This is the wheel axle of a skid-steered load carrier. Lengths run along its axis from the outer end of the outer bearing's ring, outward positive.

- Outer bearing, bore 35: 0 to -43
- Seal sleeve, bore 35: -43 to -63
- Sprocket hub, bore 35, with a 10 x 8 key 100 long: -63 to -171
- Inner bearing, bore 35: -180 to -223, kept on by a 35 mm circlip
- Wheel hub, bore 40, permanently fixed: back face at +52, 24 deep

The axle is pushed in from outside, through sprockets already in place; the key follows from inside. End before -240.

A wheel carries 1.1 kN, or 2.2 kN with another wheel hanging, at +114. Spinning adds 0.53 of that sideways, at 300 mm radius. Torque peaks at 450 N m, when chains pull up to 5.3 kN at -146 and 6.7 kN at -90. Make 800 a year.

Everything inboard has a 35 mm bore, so one ground journal, 230 mm long, serves it all. A 45 mm collar gives the outer bearing its shoulder and carries the load out to the hub, which sits on a 39.9 mm pilot.

The shoulder is the critical place. Turning bends it by about 126 + 175 = 301 N m, which is 77 MPa on the 34.2 mm relief. With another wheel hanging it doubles to about 154 MPa; at the keyway's outer end, chain and wheel together bring a similar stress. The bending reverses with every turn, so the relief has a 1 mm radius in its corner.

S355 can be welded to the hub. It yields at about 335 MPa, but bending that reverses tires it from about 200 MPa, and the relief's corner raises the stress about 1.9 times. Turning on all four wheels makes that 146 MPa, which the axle bears for good. With another wheel hanging it is about 290 MPa, which would crack the axle after a few tens of thousands of wheel turns, and the keyway's end is no better off. The brief sets no limit to such turning, so the axle as drawn falls short of it. It must be made of 34CrNiMo6, quenched and tempered to 1000 MPa, in the same shape. That steel tires from about 390 MPa; it feels the corner more, about 2.1 times, which makes 154 x 2.1 = 323 MPa. The keyway's end gains likewise. For the hub's weld it must be preheated to about 300 °C, and stress-relieved afterwards, below its tempering heat and before the journal is ground. An axle of S355 may spin with a wheel hanging only to get free, not in daily work. The keyway is 5 mm deep and runs out at the inner end, because the key can only go in after the sprockets.

The axle is turned from bar, keyed on a mill and ground between centres, for which both ends have centre holes.

The model, in CadQuery:

```python
"""Axle. The shoulder that meets the outer bearing lies on z = 0. The keyway is open at the inner end, so that the key goes in after the sprockets."""

import math
import cadquery as cq

AXLE_D, JOURNAL_D, JOURNAL_L = 35, 34.98, 230  # 35 h7
COLLAR_D, COLLAR_L = 45, 52
PILOT_D, PILOT_L, PILOT_PLAY = 40, 20, 0.1
RELIEF_W, RELIEF_DEPTH, RELIEF_R, RELIEF_RAMP = 4, 0.4, 1, 15  # grinding relief DIN 509 E 1 x 0.4
CENTRE_HOLE_D = 6
CIRCLIP_GROOVE = (33, 1.6)
END_PLAY = 1  # either side of the inner bearing, for the scatter of the welded hull
LEAD_IN = 1
AXLE_KEY = (10, 8, 100, 5)  # DIN 6885 A: width, height, length, depth in the shaft
UCF_MIDDLE = 19
UCF_RING_FROM = 1.5
UCF_RING_TO = 44.4
UCFC_MIDDLE = 11
TRACK_L = 20
HULL_W = 700
RAIL_X = 208
INSERT_X = HULL_W / 2 + UCFC_MIDDLE - UCF_MIDDLE  # both housings take the same insert bearing
SHOULDER_X, TRACK_X = INSERT_X + UCF_RING_TO, INSERT_X + UCF_RING_FROM - TRACK_L
GROOVE_X = RAIL_X - UCF_RING_TO - END_PLAY - CIRCLIP_GROOVE[1]
SPACER_T = 8
BOSS_X = RAIL_X - UCF_RING_FROM + END_PLAY + SPACER_T
BOSS_L = TRACK_X - BOSS_X
KEYWAY_END = BOSS_X + (BOSS_L + AXLE_KEY[2]) / 2 - SHOULDER_X


def turned(*points):
    """A solid of revolution about z through (radius, z) points."""
    return cq.Workplane("XZ").polyline(points).close().revolve(360, (0, 0, 0), (0, 1, 0))


def axle_outline():
    """From the inner end to the hub end."""
    r, pilot, top, relief = JOURNAL_D / 2, (PILOT_D - PILOT_PLAY) / 2, COLLAR_L + PILOT_L, JOURNAL_D / 2 - RELIEF_DEPTH
    ramp = RELIEF_DEPTH / math.tan(math.radians(RELIEF_RAMP))
    return [(r - LEAD_IN, -JOURNAL_L), (r, LEAD_IN - JOURNAL_L), (r, -RELIEF_W), (relief, ramp - RELIEF_W), (relief, 0), (COLLAR_D / 2 - LEAD_IN / 2, 0),
            (COLLAR_D / 2, LEAD_IN / 2), (COLLAR_D / 2, COLLAR_L), (pilot, COLLAR_L), (pilot, top - LEAD_IN), (pilot - LEAD_IN, top)]


top = COLLAR_L + PILOT_L
centre_hole_depth = CENTRE_HOLE_D / 2 / math.tan(math.radians(30))
centre_holes = [(CENTRE_HOLE_D / 2, top), (0, top - centre_hole_depth),
                (0, centre_hole_depth - JOURNAL_L), (CENTRE_HOLE_D / 2, -JOURNAL_L)]

circlip_groove = (
    cq.Workplane("XY", origin=(0, 0, GROOVE_X - SHOULDER_X))
    .circle(AXLE_D)
    .circle(CIRCLIP_GROOVE[0] / 2)
    .extrude(CIRCLIP_GROOVE[1])
)
keyway = (
    cq.Workplane("YZ", origin=(AXLE_D / 2 - AXLE_KEY[3], 0, 0))
    .center(0, KEYWAY_END - JOURNAL_L / 2)
    .slot2D(JOURNAL_L, AXLE_KEY[0], 90)
    .extrude(AXLE_D)
)

axle = (
    turned(*axle_outline(), *centre_holes)
    .edges("%CIRCLE")
    .filter(lambda e: abs(e.Center().z) < 1e-4 and e.radius() < JOURNAL_D / 2)
    .fillet(RELIEF_R)
    .cut(circlip_groove)
    .cut(keyway)
)

result = axle
```
